- Carries refrigerant from one condenser tube to the next, outside the tube plate of a small chiller.
- Joins two parallel copper tube ends, 25 mm between centres, with their mouths in one plane.
- Each mouth is a brazing socket of 8.1 mm bore. The joint is to be 6 mm deep.
- The mouths stand 12 mm clear of the tube plate, so a torch can reach round them.
- A cabinet wall stands 27 mm beyond the mouths; the bend must not touch it.
- Inside: propane and compressor oil, at up to 25 bar.
- 3,600 a year, nine in each chiller.

This is a U that has to enter two sockets at once and stay short. I bend it over a mandrel from annealed copper tube, which brazes readily to the copper sockets.

The tube is 8 mm outside, leaving 0.05 mm all round in the 8.1 mm socket for the filler to creep into. With a 0.7 mm wall the stress at 25 bar is 2.5 × 6.6 / (2 × 0.7) = 12 MPa.

The 25 mm spacing sets the bend radius at 12.5 mm. That is about one and a half diameters, tight enough to flatten an unsupported tube, hence the mandrel.

Each leg is straight for 12 mm. Six go into the socket and six stay outside, which keeps the bend's slightly oval section out of the joint. The U then reaches 6 + 12.5 + 4 = 22.5 mm beyond the mouths and clears the wall by 4.5 mm.

The model, in build123d:

```python
"""Return bend. Its open ends lie on z = 0, 6 mm inside the mouths; the bend lies toward +z."""

from build123d import *

TUBE_PITCH = 25
MOUTH_DEEP = 6
LINE_D = 8
LINE_WALL = 0.7
BEND_LEG = 2 * MOUTH_DEEP
d = LINE_D
wall = LINE_WALL
leg = BEND_LEG

with BuildPart() as pipe:
    with BuildLine(Plane.XZ) as path:
        Line((0, 0), (0, leg))
        CenterArc((TUBE_PITCH / 2, leg), TUBE_PITCH / 2, 180, -180)
        Line((TUBE_PITCH, leg), (TUBE_PITCH, 0))
    with BuildSketch():
        Circle(d / 2)
        Circle(d / 2 - wall, mode=Mode.SUBTRACT)
    sweep(path=path.line)

result = pipe.part
```
